Right front wheel of the trailer: the hub motor's axle needs an outer support that also stops the axle from turning.

Datum: the axle's centre on the motor's outer flange; x inboard, y rearward, z up. The flange is 62 mm across, with six M6 threads on a 44 circle, the first at y +22, and an M10 thread in the middle. Above the tyre, a steel bridge from the upright offers a level face at z 305 with three M6 threads, at x 24, y 0 and ±40. The tyre has a radius of 263, and its side is 23 inboard of you. If you want stiffeners, we can rivet on angles 230 long and up to 14 deep.

The motor's peak torque is 140 N m, and at 2 g the wheel pushes up with 1.0 kN. Kerb knocks, salt. One per trailer, 30 a year.

The torque acts in the plane of the wheel, so a flat plate beside the tyre takes it edge-on. I use 2 mm S235, laser-cut, folded and powder-coated.

Held 305 mm up, 140 N m becomes 0.46 kN at the three top screws. The plate is about 97 wide just above the motor's flange, where this gives some 50 MPa through the outer rivet holes. It widens upward from there.

The top is folded inboard into a 40 mm flange that lies on the bridge. Its holes are 7 mm for M6, to take up some error in the welded upright.

A thin plate 300 tall could buckle under the wheel's 1.0 kN. Both long edges are therefore straight and have seven rivet holes, 35 apart and 12 in, for stiffening angles on the inner side. With 14 mm angles, the tyre keeps 9 mm of air.

The model, in CadQuery:

```python
"""Carrier right."""

import math
import cadquery as cq

SKIN = 2
RIVET_HOLE = 5.1
FRONT_R = 263
UPRIGHT_TOP = 562
CROWN_T = 6
CARRIER_X, CARRIER_R = 108, 38
RIB_RIVETS = [(-12, 35 * k) for k in range(-3, 4)]
CARRIER_EDGE = [(-CARRIER_R, -8), (-136, 262), (-62, 303), (92, 303), (CARRIER_R, -8)]  # about the axle
CROWN_SCREWS = [(84, y) for y in (-40, 0, 40)]
HUB_BOLTS = [(22 * math.cos(math.radians(a)), 22 * math.sin(math.radians(a))) for a in range(0, 360, 60)]  # six on a 44 circle, as ISO disc mounts
X = cq.Vector(1, 0, 0)


def rib_places():
    """Where the two ribs lie on the carrier, along its front and rear edges."""
    corners = [cq.Vector(0, y, z) for y, z in CARRIER_EDGE]
    return [cq.Plane((a + b) * 0.5, X.cross(b - a), X) for a, b in (corners[:2], corners[3:])]


def flange(start, end, z, height, t):
    """An edge flange from y = start to y = end, bent toward +x. Its inside radius is t; height is over all."""
    c = math.sqrt(0.5)
    return (
        cq.Workplane("XZ", origin=(0, end, 0))
        .moveTo(-t, z)
        .threePointArc((t - 2 * t * c, z + 2 * t * c), (t, z + 2 * t))
        .lineTo(height - t, z + 2 * t)
        .lineTo(height - t, z + t)
        .lineTo(t, z + t)
        .threePointArc((t - t * c, z + t * c), (0, z))
        .close()
        .extrude(end - start)
    )


def make_carrier_right():
    """The outer leg. Its inner face lies on x = 0, the axle on x."""
    top = UPRIGHT_TOP + CROWN_T - SKIN - FRONT_R
    carrier = (
        cq.Workplane("YZ")
        .polyline(CARRIER_EDGE)
        .threePointArc((0, -CARRIER_R - 4), CARRIER_EDGE[0])
        .close()
        .extrude(-SKIN)
    )
    carrier = carrier.union(flange(CARRIER_EDGE[2][0] + 6, CARRIER_EDGE[3][0] - 6, top, 40, SKIN))
    for place in rib_places():
        carrier = carrier.cut(
            cq.Workplane(place).pushPoints(RIB_RIVETS).circle(RIVET_HOLE / 2).extrude(2 * SKIN, both=True)
        )
    carrier = carrier.cut(cq.Workplane("YZ").pushPoints(HUB_BOLTS).circle(6.6 / 2).extrude(2 * SKIN, both=True))
    carrier = carrier.cut(cq.Workplane("YZ").circle(11 / 2).extrude(2 * SKIN, both=True))
    screws = (
        cq.Workplane("XY", origin=(0, 0, top + 10))
        .pushPoints([(CARRIER_X - x, y) for x, y in CROWN_SCREWS])
        .circle(7 / 2)
        .extrude(-10)
    )
    return carrier.cut(screws)


result = make_carrier_right()
```
